Two castings at a robot's elbow end in the same open rim, and each needs a cover that comes off for service. That makes 100 a year.

The rim is the end of a 116 mm tube with 4.5 mm wall, cut at 18° to the square. Datum: the rim's centre, z along the tube, x toward the high side. Three M3 threads, 8 mm deep, sit on a 107 mm circle, the first on the high side, in ribs 8 mm across that stand out from the inside of the wall. Each has a level spot face, 5.5 mm across, 1 mm below the rim.

Under one of the covers is a circuit board, 98 mm in diameter, whose top is at z = 16. Its leads reach z = 24.5 at x = 0, about 40 to 50 mm out to either side.

A foam gasket, 1.5 mm thick, lies on the rim and should be squeezed to 1 mm, no more, however hard the screws are turned. IP54, and people may bump into it.

The hard part is the gasket: foam can't stop a screw. So three turned steel sleeves, 5 mm across with a 3.4 mm bore, reach through lid and gasket and stand on the spot faces. Each is 6.05 mm long under a head 5.8 mm across and 1 mm high, which holds the lid: 4 mm of lid, 1.05 mm of gap and 1 mm of spot face. They leave the foam 1 mm, and the screws' force goes through them into the metal.

Collars in one piece with the lid would save the sleeves, but PA12 is too soft for that. An M3 screw turned to 1.2 N m pulls with about 2 kN. On the 13 mm² of a collar 5.3 mm across that is 154 MPa, and sintered PA12 yields at about 50, so from about 0.4 N m on the collars would give way and the foam would be crushed. On a sleeve's 10.6 mm² it is 190 MPa, but turned steel yields at about 400, and the cast aluminium under it bears a pressure of about 220.

Such collars would also have only 0.1 mm of play all round in the spot faces, while sintering is good to about 0.3 mm across the 107 mm circle, which is 0.15 mm at each screw. A sleeve can shift by 0.2 mm round its screw and by 0.1 mm in the lid, and the screw's head has 0.25 mm in its well, so 0.25 mm is free.

Bores left as sintered and painted may be too tight for the sleeves, so after painting the lid's wells are cleared with a 6 mm end mill, no deeper than drawn, and its screw holes with a 5.2 mm drill. M3 x 12 screws reach 5 mm into the threads.

With sunk screw heads and a slanted underside, it would need a complex mould, which 100 a year don't justify. It is sintered in PA12 and painted.

The shell is 118 mm across, 1 mm beyond the rim all round, with a 2.5 mm wall. At x = 0 its ceiling lies about 25.5 mm above the rim's centre, 1 mm clear of the highest leads. The top tilts by 5° the same way as the rim, and its edge is rounded by 12 mm, so a bump meets no corner.

Screw holes are 5.2 mm, to take the sleeves, and the heads of sleeves and screws sit in 6 mm wells.

The part in build123d (millimetres):

```python
"""Elbow lid."""

from dataclasses import dataclass
from functools import cache
from math import cos, radians, sin, tan
from build123d import *

UP = (Align.CENTER, Align.CENTER, Align.MIN)
DOWN = (Align.CENTER, Align.CENTER, Align.MAX)
SIDES = (-1, 1)
RIM_SLOPE, LID_SLOPE = 18, 5
LID_WALL = 2.5
LID_LAP = 1
LID_GRIP = 4
GASKET_GAP = 1
LID_SCREWS = 3
SLEEVE_HOLE = 5.2  # for 5 mm steel sleeves that stand on the rim's spot faces and limit the gasket's squeeze


@dataclass(frozen=True)
class Shell:
    """Outside of a T-shaped housing: z runs from the seam to the lid, x along the branch."""
    od: float
    wall: float
    axis_z: float  # height of the branch's axis
    rim_z: float  # height of the slanted rim, on the axis
    lid_h: float
    branch_d: float
    branch_l: float
    branch_bore: float
    blend: float

    def rim_at(self, x):
        return self.rim_z + x * tan(radians(RIM_SLOPE))

    @property
    def lid_screws(self):
        return circle_points(self.od - 2 * self.wall, LID_SCREWS)


ELBOW = Shell(116, 4.5, 70, 112, 28, 110, 75, 92, 10)
BODY_L = 1080
SKIN_T = 1.5
JOINT_GAP = 1
SKIN_LOW = 85
DECK_Z = 572
POST = 40
END_POST_X = 230
END_POST_Y = BODY_L / 2 - SKIN_T - POST / 2
SILL_LOW = 24
BUMPER_H = 38
BUTTON_X = -300
STOP_Y = 110
BUTTON_Y = (-150, -70, 10)
SENSOR_SHELF = 76
SENSOR_AT = (END_POST_X + POST / 2 + SENSOR_SHELF / 2, END_POST_Y + 12 - SENSOR_SHELF / 2)
WHEEL_D = 200
AXLE_Z = WHEEL_D / 2
MOTOR_SQUARE = 60
SLIDE_X = 275
MOTOR_SLIDE_T = 30
MOTOR_PLUG_AT, MOTOR_PLUG, MOTOR_CABLE_D, LEAD_D = 96, (18, 14, 28), 8, 3
MOTOR_GROMMETS, LEAD_GROMMETS = [(side * 20, 0) for side in SIDES], [(84, end * 45) for end in SIDES]
GROMMET_PCD = 7


def circle_points(pcd, count, start=0):
    return [(pcd / 2 * cos(radians(start + k * 360 / count)), pcd / 2 * sin(radians(start + k * 360 / count))) for k in range(count)]


def drill(places, d, depth):
    with Locations(*places):
        Cylinder(d / 2, depth, align=DOWN, mode=Mode.SUBTRACT)


def lid_crown(s, inset):
    """The lid's outer body, or the room in it: a barrel under a slightly tilted, rounded top."""
    with BuildPart() as crown:
        Cylinder(s.od / 2 + LID_LAP - inset, 2 * s.od, rotation=(0, 0, 180))
        split(bisect_by=Plane(Pos(0, 0, s.lid_h - GASKET_GAP - inset) * Rot(0, -LID_SLOPE, 0)), keep=Keep.BOTTOM)
        fillet(crown.faces().sort_by(Axis.Z)[-1].edges(), round(s.od / 10) - inset)
    return crown.part


def lid_heads(s):
    return [Pos(x, y, s.rim_at(x) - s.rim_z + LID_GRIP) for x, y in s.lid_screws]


@cache
def lid(s):
    """Its origin is the middle of its slanted underside, 1.05 mm above the rim's centre."""
    with BuildPart() as room:
        add(lid_crown(s, LID_WALL))
        with Locations(*s.lid_screws):
            Cylinder(4, 3 * s.od, mode=Mode.SUBTRACT)
    with BuildPart() as cap:
        add(lid_crown(s, 0))
        add(room.part, mode=Mode.SUBTRACT)
        split(bisect_by=Plane(Rot(0, -RIM_SLOPE, 0)), keep=Keep.TOP)
        drill(lid_heads(s), SLEEVE_HOLE, 2 * LID_GRIP)
        with Locations(*lid_heads(s)):
            Cylinder(3, s.od, align=UP, mode=Mode.SUBTRACT)
    return cap.part


def grommet_bores(count):
    return circle_points(GROMMET_PCD if count > 1 else 0, count)


LIGHT_H = SKIN_LOW - JOINT_GAP - SILL_LOW - BUMPER_H
JOINS, JOINTS, COUPLES, DRIVES, STOPS, SPRINGS, CABLES, WHEELS = ([] for _ in range(8))


def run(body, at, corners, radius=0):
    """A stretch of cable along straight lines, bent at each corner."""
    spots = [(at * Pos(corner)).position for corner in corners]
    ways = [(b - a).normalized() for a, b in zip(spots, spots[1:])]
    marks = [(spots[0], ways[0])]
    for spot, before, after in zip(spots[1:], ways, ways[1:]):
        back = radius * tan(radians(before.get_angle(after) / 2))
        marks += [(spot - before * back, before), (spot + after * back, after)]
    marks.append((spots[-1], ways[-1]))
    return [[body, [round(v, 2) for v in spot], [round(v, 4) for v in along]] for spot, along in marks]


def cable(d, *runs, finish="black rubber"):
    CABLES.append({"d": d, "finish": finish, "through": [mark for stretch in runs for mark in stretch]})


def wire(d, *corners, finish="grey plastic", body="chassis"):
    cable(d, run(body, Pos(), corners, 3.5 * d), finish=finish)


for hand, side, (x, y), source in zip(("left", "right"), SIDES, MOTOR_GROMMETS, (-113, -15)):  # motor, brake and encoder of each wheel
    tip, z = SLIDE_X - MOTOR_SLIDE_T / 2 - MOTOR_PLUG_AT - MOTOR_PLUG[2] / 2, AXLE_Z + (MOTOR_SQUARE + MOTOR_PLUG[1]) / 2
    cable(MOTOR_CABLE_D, run("chassis", Pos(), [(source, 110, 158), (source, 110, 230), (x, y, 230), (x, y, z), (side * 50, 15, z)], 28),
          run(f"{hand} suspension", Pos(), [(side * (tip - 5), 0, z), (side * tip, 0, z)]), finish="orange plastic")
YELLOW = "yellow plastic"
for k, y in enumerate((STOP_Y, *BUTTON_Y[:0:-1])):  # stop, reset and start buttons
    wire(4, (90, -80 - 12 * k, 420), (90, -80 - 12 * k, 475), (-220, -80 - 12 * k, 475), (BUTTON_X, y, 475), (BUTTON_X, y, DECK_Z - 40), finish=YELLOW)
LEAD_WAYS = {end: [(x + u, y + end * v) for u, v in grommet_bores(3)] for end, (x, y) in zip(SIDES, LEAD_GROMMETS)}
for side in SIDES:
    x = -100 + 20 * side
    wire(4, (x, -210, 372), (x, -390, 372), (side * 186, -390, 372), (side * (SENSOR_AT[0] - 16), 16 - SENSOR_AT[1], 372))  # obstacle sensors
    for end in SIDES:  # corner lights
        x, z = 10 + 5 * side * end + 10 * end, SILL_LOW + BUMPER_H + LIGHT_H / 2
        wire(LEAD_D, (side * 215, end * BODY_L / 2, z), (side * 215, end * 520, z), (side * 160, end * 520, 88), (side * 160, end * 120, 88),
             (*LEAD_WAYS[end][side], 88), (*LEAD_WAYS[end][side], 240), (x, -12, 285), (x, -12, 345), (x, -40, 345))

result = lid(ELBOW)
```
